Design the rear panel of a hanging nest box that stays outdoors all year. Depths run from the front of the box, heights from its bottom. The panel stands between two side walls 60 mm apart, whose rear edges lie at 98 mm; their holes for 3 mm screws are at depth 92, heights 25 and 115, and the screws reach 18 mm in. The floor ends at depth 85.5. A roof board rests on top, its underside at height 153.3 at the rear face and falling 12 degrees forward. Behind is the batten that hangs the box: its 3 mm screws enter the rear face 9 mm deep, two at height 130, 9 mm either side of the middle, and one at height 70 on the middle. A cat on the roof and a loaded floor pull the upper pair with 78 N in all. We build 20,000 boxes a year.

Everything hangs on the two upper batten screws, so they set the thickness. In 12 mm pine a screw 9 mm deep leaves 3 mm of wood over its tip. At a cautious 2.5 N/mm² for wet pine it holds 3 x 9 x 2.5 = 67 N, against 39 N asked. The panel then starts at depth 86, half a millimetre behind the floor, so the walls have some room to shrink.

The grain runs upright, as it would in the side walls, so the long glued edges swell together. The panel is ripped 60 mm wide, then crosscut to length with the top bevelled 12 degrees to bed on the roof board.

Pilots are 2 mm for the 3 mm screws: 18.5 mm deep in the edges, and 9.5 mm deep from the rear so that they don't break through into the nest. All are drilled in a jig.

CAD program (CadQuery, mm):

```python
"""Back wall."""

from math import radians, tan
import cadquery as cq

BOARD = 12
WIDTH = 84
DEPTH = 98
FRONT_HEIGHT = 132.5
SLOPE = 12  # the roof's fall to the front
INNER_WIDTH = WIDTH - 2 * BOARD
BACK_Y = DEPTH - BOARD
BACK_SCREW_Y, BACK_SCREW_Z = BACK_Y + BOARD / 2, (25, 115)
BATTEN_SCREWS = [(-9, 130), (9, 130), (0, 70)]  # x and z; the upper two take the pull
BATTEN_PILOT = (2, 9.5)
BODY_PILOT = (2, 18.5)


def wall_height(y):
    return FRONT_HEIGHT + y * tan(radians(SLOPE))


def wall_profile(front, rear=DEPTH, foot=0):
    return [(front, foot), (rear, foot), (rear, wall_height(rear)), (front, wall_height(front))]


wall = cq.Workplane("YZ").polyline(wall_profile(BACK_Y)).close().extrude(INNER_WIDTH / 2, both=True)

for side in (-1, 1):
    body_pilots = (
        cq.Workplane("YZ", origin=(side * INNER_WIDTH / 2, 0, 0))
        .pushPoints([(BACK_SCREW_Y, z) for z in BACK_SCREW_Z])
        .circle(BODY_PILOT[0] / 2)
        .extrude(-side * BODY_PILOT[1])
    )
    wall = wall.cut(body_pilots)

batten_pilots = (
    cq.Workplane("XZ", origin=(0, DEPTH, 0))
    .pushPoints(BATTEN_SCREWS)
    .circle(BATTEN_PILOT[0] / 2)
    .extrude(BATTEN_PILOT[1])
)
wall = wall.cut(batten_pilots)

result = wall
```
